An ROV's manipulator picks up a subsea tool of up to 35 kg by a T-shaped handle, and this is the crosspiece. The jaw is made for a round bar of 19 mm to ISO 13628-8 and needs at least 90 mm of length. The upright is a 19 mm stem of 316 stainless steel that ends in a 17 mm shoulder and a spigot, 9.9 mm in diameter and 12 long. The crosspiece must sit square on that shoulder and never come off, with up to 350 N at either end. The handle spends weeks in sea water and is knocked by steel jaws; four a year are enough.

Bright 316 bar already has the 19 mm the jaw wants, so the outside is left as drawn. The bar is cut to 100 mm, faced, and chamfered 1.5 mm at both ends so that it doesn't catch lines.

In the middle a flat, 24 mm long and 5 deep, gives the stem's 17 mm shoulder a square seat. A 10 mm hole runs from the flat through the remaining 14 mm. The 12 mm spigot ends 2 mm below the far side, and that hollow is filled with weld. Bar and stem are the same steel, so neither eats the other, and there is no thread or pin to work loose. But the weld at the far side leaves the seat and the 0.05 mm gap round the spigot open to the sea, and unprotected 316 corrodes in such a crevice. What prevents it is the zinc anode on the handle's mount, which is bonded to the stem and so to the bar; it must be renewed before it is used up.

Both ends are drilled 12 mm in diameter and 34 deep, which takes out about 60 g. The holes are open to the sea and see no pressure. The middle 32 mm stays undrilled from the ends, where the stem's load comes in.

The part in build123d (millimetres):

```python
"""Handle bar."""

from collections import namedtuple
from build123d import *

PITCH = {3: 0.5, 4: 0.7, 5: 0.8, 6: 1.0, 8: 1.25, 10: 1.5}
HANDLE_D = 19
HANDLE_BAR_L = 100
HANDLE_SPIGOT_D = 10
HANDLE_FLAT_L = 24
HANDLE_FLAT_DEEP = 5
HANDLE_BAR_CORE = (12, 34)
UP = (Align.CENTER, Align.CENTER, Align.MIN)
Bore = namedtuple("Bore", "at along d depth kind blind pitch", defaults=("drill", False, None))


def at(origin, z=(0, 0, 1), x=None):
    return Plane(origin, x_dir=x, z_dir=z).location


def drill(bores):
    """Cuts holes into the part that is being built."""
    for b in bores:
        with Locations(at(b.at, b.along)):
            Cylinder(b.d / 2, b.depth, align=UP, mode=Mode.SUBTRACT)
            if b.kind == "tap" and b.blind:
                pitch = b.pitch or PITCH[b.d]
                Cylinder((b.d - pitch) / 2, b.depth + 3 * pitch, align=UP, mode=Mode.SUBTRACT)


BAR_BORE = Bore((HANDLE_D / 2 - HANDLE_FLAT_DEEP, 0, 0), (-1, 0, 0), HANDLE_SPIGOT_D, HANDLE_D - HANDLE_FLAT_DEEP)

with BuildPart() as bar:
    Cylinder(HANDLE_D / 2, HANDLE_BAR_L)
    chamfer(bar.edges().filter_by(GeomType.CIRCLE), 1.5)
    with Locations(BAR_BORE.at):
        Box(HANDLE_D, HANDLE_D, HANDLE_FLAT_L, align=(Align.MIN, Align.CENTER, Align.CENTER), mode=Mode.SUBTRACT)
    drill([BAR_BORE, *[Bore((0, 0, s * HANDLE_BAR_L / 2), (0, 0, -s), *HANDLE_BAR_CORE) for s in (1, -1)]])

result = bar.part
```
